Inside a spin coater's motor, the upper ball bearing is pressed up into an aluminium cap from below. We need a piece that shuts it in, so that the shaft can't push it out downwards; 150 a year.

The bearing's outer ring is 28 mm across, and its face runs in to 23 mm, where the shield begins. It ends flush with the cap's lower face. The seat is 27.99 mm at room temperature, and the cap may reach 60 °C. The cap has three M3 threads on a 35 mm circle, equally spaced.

A 16 mm shaft collar turns in the middle at up to 7,000 rpm. The housing round the piece has a 50 mm bore, and the motor's winding begins 8 mm below the cap, screw heads included in that space. It is dry there.

The press fit alone can't be trusted when warm. Aluminium grows more than steel, by about 28 × 12×10⁻⁶ × 40 = 0.013 mm over 40 K, and the fit has only 0.01 mm. So a flat ring is screwed across the joint.

Its bore is 24 mm. That laps the bearing's outer ring by 2 mm all round, yet stays off the shield and leaves 4 mm to the turning collar. The outside is 46 mm, 2 mm a side inside the housing. The 35 mm screw circle then lies midway across the ring, with 3.8 mm of metal on each side of the 3.4 mm holes.

Bearing and cap are flush, so the ring needs no step and can be cut by laser from 2 mm sheet, without a tool. 304 doesn't need plating. Tumbling takes off the burrs, which would otherwise hold the ring off the bearing or fall into it.

The model, in FreeCAD:

```python
"""Bearing retainer. Shuts the upper bearing's outer ring into the top cap."""

from math import cos, radians, sin

import FreeCAD as App
import Part
from FreeCAD import Vector

CLEAR = {2.5: 2.9, 3: 3.4, 4: 4.5, 5: 5.5, 6: 6.6}
RETAINER_D = 46
RETAINER_BORE = 24
RETAINER_T = 2
RETAINER_PCD = 35


def circle_of(pcd, count, start=0):
    return [(pcd / 2 * cos(radians(start + 360 * k / count)), pcd / 2 * sin(radians(start + 360 * k / count))) for k in range(count)]


RETAINER_SCREWS = circle_of(RETAINER_PCD, 3, 30)

retainer = Part.makeCylinder(RETAINER_D / 2, RETAINER_T)
retainer = retainer.cut(Part.makeCylinder(RETAINER_BORE / 2, RETAINER_T))
for x, y in RETAINER_SCREWS:
    retainer = retainer.cut(Part.makeCylinder(CLEAR[3] / 2, RETAINER_T, Vector(x, y, 0)))

result = retainer
Part.show(result)
```
